A light robot arm swings ±90° on a ball-shaped shoulder. This part is the fixed half of the ball that carries the crown gear. Datum: ball centre; x along the swing axis, z up.

- The arm's band, radius 22 mm, turns between x = −6 and 6. Dust must stay out.
- Crown gear: back face at x = 10, tip radius 15.5; two 3 mm pins at z = ±7.5 reach x = 14.4.
- A 6 mm axle ends at x = 13 and takes an M3 screw from outside.
- The opposite half meets it at x = 0, below the band.
- Column below: bore 18 mm and 14 mm deep, outside 24 mm, rim at z = −26.
- Two M3 set screws in the column's wall, at z = −29.5, enter the opposite half and press this one against the bore.
- A round plug, 8.8 mm across and 8 mm high, sits centrally from z = −39 to −31, shared by both halves.
- Torque from the gear: up to 5.2 N m.
- 40 a year.

The gear's torque enters by two pins 15 mm apart: 5.2/0.015 = 347 N each. Over 3 × 4.4 mm of hole that is 26 MPa, which PA12 bears for short peaks.

The cap follows the ball's 22 mm radius and stands 0.3 mm off the band. That gap alone stops crumbs, but house dust is mostly finer than 0.1 mm and would get through to the gear. So a ring of wool felt, 38 × 42 × 1.5 mm, is glued into a seat 0.8 mm deep in this face. With the gap it has 1.1 mm of room, so the band squeezes it by 0.4 mm. At some 0.05 MPa and a friction of 0.3 it drags with 251 × 0.05 × 0.3 × 20 = 75 N mm, little beside the gear's 5,200.

The band is open where the pinion comes in from the arm, and there the ring rubs on nothing. I therefore ask the designer of the arm's fitting for the same felt in the hollow of its neck, round the pinion's bore on both sides of the band, in a seat 0.8 mm deep, so that it rubs on the ball. The opposite half's designer is asked for the same ring and seat as here, with silicone round the cable where it passes behind the ring. Dust stays out only with all three. A gaiter over the whole ball would be one piece, but the robot's cover stands 0.6 mm off the ball and leaves no room for its slack. Inside, a chamber of 17.3 mm radius clears the gear. The axle's bore stops at x = 13, and the 2.5 mm left outside it is what the screw clamps.

Below, the cap runs into half a 24 mm collar and half a 17.7 mm spigot, 13 mm long, hollowed for the plug. The spigot's root is the critical section: if this half carries everything, 5,200 N mm × 8.85/2,409 mm⁴ = 19 MPa. The neck above the collar, which the felt's seat thins, comes close: 5,200 × 12.0/3,370 = 18.5 MPa.

I sinter it lying flat, so that bending runs along the layers. Ball, collar and spigot come out as one piece.

CAD program (FreeCAD, mm):

```python
"""Shoulder gear cap."""

import FreeCAD as App
import Part
from FreeCAD import Vector

FREE_3 = 3.4
BOND = SLIP = 0.2  # play of what is bonded or slid into a sintered piece, whose sizes stray by 0.15
SHOULDER_Z = 182
SHOULDER_R = 22
BAND, GAP, CHAMBER_R, AXLE_D, AXLE_END = 6, 0.3, 17.3, 6, 13
SHOULDER_LIP = 18.5
FELT_IN, FELT_OUT, FELT_DEEP = 19, 21.2, 0.8  # seat of the felt ring, 38 x 42 x 1.5, that rubs on the band and keeps dust out
CROWN_BACK = 10
CROWN_PCR = 7.5
SPIGOT_D = 18
COLUMN_D = 24
COLUMN_TOP = 156
COLUMN_BORE = 9
NECK_H = 4  # the shoulder's caps carry on the column's outline so far, as a full collar between their spigot and the band
YAW_TOP = 139
PLUG_L = 8


def block(x0, x1, y0, y1, z0, z1):
    return Part.makeBox(x1 - x0, y1 - y0, z1 - z0, Vector(x0, y0, z0))


def rod(a, b, d):
    """A boss or a hole from point a to point b."""
    axis = Vector(*b) - Vector(*a)
    return Part.makeCylinder(d / 2, axis.Length, Vector(*a), axis)


def ball(r):
    return Part.makeSphere(r, Vector(0, 0, 0), Vector(1, 0, 0))


def ball_cap(r, spigot, lip):
    """One cap of a ball, with its half of the spigot. The cap on +x carries the crown gear, the other the cable's loop."""
    room = ball(CHAMBER_R).common(block(0, CROWN_BACK, -30, 30, -30, 30))
    cap = spigot.cut(ball(r + GAP).common(block(-BAND - GAP, BAND + GAP, -30, 30, -30, 30)))
    cap = cap.cut(block(-BAND - GAP, BAND + GAP, -30, 30, -lip, 0))
    cap = cap.fuse(ball(r).common(block(BAND + GAP, 30, -30, 30, -30, 30))).removeSplitter()
    cap = cap.cut(block(-30, 0, -30, 30, -60, 30))
    cap = cap.cut(room)

    # seat of the felt ring
    a, b = (BAND, 0, 0), (BAND + GAP + FELT_DEEP, 0, 0)
    cap = cap.cut(rod(a, b, 2 * FELT_OUT).cut(rod(a, b, 2 * FELT_IN)))

    for z in (CROWN_PCR, -CROWN_PCR):
        cap = cap.cut(rod((CROWN_BACK, 0, z), (CROWN_BACK + 4.5, 0, z), 3 + BOND))
    cap = cap.cut(rod((0, 0, 0), (AXLE_END, 0, 0), AXLE_FIT + SLIP))
    cap = cap.cut(rod((0, 0, 0), (r + 1, 0, 0), FREE_3))
    cap = cap.cut(rod((AXLE_END + 2.5, 0, 0), (r + 1, 0, 0), 6.2))
    return cap.removeSplitter()


AXLE_FIT = AXLE_D - 0.03
SOCKET_Z = YAW_TOP + 3

top, low = COLUMN_TOP - SHOULDER_Z, SOCKET_Z + 1 - SHOULDER_Z
flare = [(COLUMN_D / 2, top + NECK_H), (14, top + NECK_H + 4.5), (14, top + NECK_H + 7), (0, top + NECK_H + 7)]
profile = [(0, low), (SPIGOT_D / 2 - 0.7, low), (SPIGOT_D / 2 - 0.15, low + 0.6), (SPIGOT_D / 2 - 0.15, top), (COLUMN_D / 2, top), *flare]
outline = Part.makePolygon([Vector(x, 0, z) for x, z in profile + profile[:1]])
spigot = Part.Face(outline).revolve(Vector(0, 0, 0), Vector(0, 0, 1), 360)
spigot = spigot.cut(rod((0, 0, low), (0, 0, low + PLUG_L), COLUMN_BORE))  # the arm's plug, which mates as the spigot goes home

result = ball_cap(SHOULDER_R, spigot, SHOULDER_LIP)
Part.show(result)
```
